Carries a roller that takes up slack in a robot's hose conduit. Heights count from the top of a sliding carriage.

- Carriage: flat top with an M10 thread on the axle's line.
- Roller: polyamide, 20 mm bore, 50 mm wide, standing on the carriage. It must turn freely and not climb off.
- Yoke: 3 mm sheet with a 20.3 mm hole, its underside at 53 mm, to be clamped firmly. Springs push it sideways with up to 176 N, acting at 81 mm.
- The conduit pulls the roller the other way with the same force, at 25 mm.
- The lid above leaves room up to 104 mm.
- Dry and dusty, slow turning.
- 600 a year.

One turned sleeve does three jobs, with a single M10 screw through its 11 mm bore to clamp everything to the carriage.

The lower 51 mm are 19.8 mm in diameter, which gives the roller 0.2 mm of play in its bore and 1 mm in height. A collar of 28 mm diameter and 2 mm height keeps the roller down and carries the yoke at 53 mm. Above it, a 20 mm neck centres the yoke's hole. The neck is 2.5 mm high, less than the sheet, so a washer under the screw's head presses on the yoke and not on the neck.

The two forces bend the foot with 176 N × (81 − 25) mm = 9.9 Nm. The sleeve's section there sees 14 MPa, which is little. The weak spot is the collar: it stands out 4 mm, is only 2 mm thick, and carries the screw's whole clamping force. At the usual 45 Nm or so, an M10 screw presses with over 20 kN and would bend it for good. 3 kN keep the foot from gaping, so the screw is tightened to 10 Nm only, with thread locker. That gives about 5 kN and some 260 MPa in the collar, below the 305 MPa at which normalised C45 yields. C45 turns cleanly and gives the polyamide a smooth surface, and blackening is enough in a dry box.

The model, in FreeCAD:

```python
"""Roller axle."""

import FreeCAD as App
import Part
from FreeCAD import Vector


def stepped(steps, start=0, bore=0, edge=0.5):
    """Half section of a shaft or ring from its steps (diameter, end), with both ends chamfered."""
    points, z = [], start
    for d, end in steps:
        points += [(d / 2, z), (d / 2, end)]
        z = end
    first, last = points[0][0], points[-1][0]
    inside = [(bore / 2 + edge, z), (bore / 2, z - edge), (bore / 2, start + edge), (bore / 2 + edge, start)] if bore else [(0, z), (0, start)]
    return [(first - edge, start), (first, start + edge), *points[1:-1], (last, z - edge), (last - edge, z), *inside]


def turned(profile):
    """Revolves a half section (radius, z) about the z axis."""
    corners = [Vector(r, 0, z) for r, z in profile]
    face = Part.Face(Part.makePolygon(corners + corners[:1]))
    return face.revolve(Vector(0, 0, 0), Vector(0, 0, 1), 360)


CLEARANCE = {3: 3.2, 4: 4.5, 5: 5.5, 6: 6.6, 8: 9, 10: 11, 12: 13.5, 16: 17.5, 20: 22, 24: 26}
ROLLER = (20, 200, 50)
AXLE_LENGTH, AXLE_COLLAR = 55.5, (ROLLER[2] + 1, 53)
ROLLER_AXLE = stepped([(ROLLER[0] - 0.2, AXLE_COLLAR[0]), (28, AXLE_COLLAR[1]), (20, AXLE_LENGTH)], bore=CLEARANCE[10])

result = turned(ROLLER_AXLE)
Part.show(result)
```
